Solvent pressure tries to drive a plunger out of a sample cartridge, and this cover on the cartridge's cap is what finally holds it. It lies on a round body 54 mm across, with M4 threads 14.5 mm to either side of the axis; 0.25 mm beneath it slides a latch plate, 19 mm wide, which catches the 10 mm plunger rod and is pressed up against the cover with 1,340 N when the relief valve opens at 24 bar. The rod slides through the middle, but the 12 mm fitting on its upper end must stop on the cover; hands and solvents touch it daily, and the yearly number is 1,000.

Bending between the two screws sets the thickness. With the whole 1,340 N taken at mid-span, the worst case, the moment is 1,340 x 29 / 4 = 9,700 N mm. Across the central hole a 4 mm plate has 43.4 x 4² / 6 = 116 mm³, so the stress is 84 N/mm². The aluminium, 5052-H32, yields at about 195. A 2 mm plate would see 336 N/mm² and bend.

The lid is a flat disc, so it is cut by laser from sheet, with no tool to pay for, then tumbled for the hands and anodised. Its 54 mm matches the body, and no edge stands out.

The middle hole is 10.6 mm. It gives the rod 0.3 mm all round and still leaves a ring 0.7 mm wide under the 12 mm fitting. Two 4.5 mm holes, 29 mm apart, take the screws.

CAD program (build123d, mm):

```python
"""Cap lid. z = 0 is the underside of the cap's body, 24 mm below the lid."""

from math import radians, tan
from build123d import *

CLEAR = {3: 3.4, 4: 4.5, 5: 5.5}
CAP_D = 54
CAP_H = 24
LID_T = 4
STEM_D = 10
UP = (0, 0, 1)
RIGHT = (1, 0, 0)
AFT = (0, 1, 0)
CUT, HERE, FLIP = Mode.SUBTRACT, [Location()], Rot(180, 0, 0)


def at(x, y, z, way=UP):
    """A place whose z axis points along way."""
    return Plane((x, y, z), x_dir=AFT if way[0] else RIGHT, z_dir=way).location


def on(frames, places):
    return [frame * place for frame in frames for place in places]


def behind(places, depth):
    return on(places, [Pos(0, 0, -depth) * FLIP])


LID_SCREWS = [Pos(0, y, CAP_H + LID_T) for y in (-14.5, 14.5)]


def boss(places, d, z0, z1, mode=Mode.ADD):
    with Locations(*on(places, [Pos(0, 0, (z0 + z1) / 2)])):
        Cylinder(d / 2, abs(z1 - z0), mode=mode)


def drill(places, d, depth, point=False):
    boss(places, d, -depth, 0, CUT)
    if point:
        with Locations(*behind(places, depth)):
            Cone(d / 2, 0, d / 2 / tan(radians(70)), align=(Align.CENTER, Align.CENTER, Align.MIN), mode=CUT)


with BuildPart() as part:
    boss(HERE, CAP_D, CAP_H, CAP_H + LID_T)
    drill([at(0, 0, CAP_H + LID_T)], STEM_D + 0.6, LID_T)
    drill(LID_SCREWS, CLEAR[4], LID_T)

result = part.part
```
